Sixty times a year we need a retainer for a zinc selenide lens, 38.1 mm across, in a laser's objective barrel. From the barrel's front face inward there is an M40 x 1 thread for 6 mm, a relief of 40.6 mm for 2 mm, then a bore of 38.2 mm; the lens's rim lies 9 mm deep. That rim is flat only outside a diameter of 33.1 mm, and inside it the glass bulges forward. The retainer must press on the flat evenly, leave at least 30 mm clear for the beam, stay below the barrel's face and come out with a hand tool when the lens is cleaned. Stray laser light falls on it.

The lens lies deeper than the thread, so the ring has two diameters. The front 4.5 mm carries the M40 x 1 thread, four and a half turns. Behind it a nose of 37.6 mm, 3.5 long, passes through the relief into the 38.2 mm bore and meets the glass. The total length of 8 mm leaves the ring 1 mm below the barrel's face.

A 34 mm bore clears the beam and keeps the nose outside the 33.1 mm where the glass begins to bulge, so it presses only on the flat rim.

A screwdriver slot across the face would cut through the thread. Two holes of 1.2 mm, 2 deep on a 36.4 mm circle, take a pin spanner instead. They lie midway between bore and thread root.

It is turned from 6061, parted off, then faced and drilled, and anodised black so that it shows no bright metal in the beam's path.

The model, in FreeCAD:

```python
"""Lens ring. Its front face lies on z = 0, which is 1 mm below the barrel's face; the nose points down, toward the lens."""

import FreeCAD as App
import Part
from FreeCAD import Vector

Z = Vector(0, 0, 1)
BARREL_BORE = 34
LENS_THREAD = 40
LENS_RING_L = 8
LENS_RING_NOSE = (37.6, 3.5)

LENS_RING_HOLES = [Vector(x, 0, 0) for x in (36.4 / 2, -36.4 / 2)]  # for a pin spanner

nose = Part.makeCylinder(LENS_RING_NOSE[0] / 2, LENS_RING_L, Vector(0, 0, 0), -Z)
thread = Part.makeCylinder(LENS_THREAD / 2, LENS_RING_L - LENS_RING_NOSE[1], Vector(0, 0, 0), -Z)
ring = nose.fuse(thread).removeSplitter()
ring = ring.cut(Part.makeCylinder(BARREL_BORE / 2, LENS_RING_L + 2, Vector(0, 0, 1), -Z))
for hole in LENS_RING_HOLES:
    ring = ring.cut(Part.makeCylinder(1.2 / 2, 2, hole, -Z))

result = ring.removeSplitter()
Part.show(result)
```
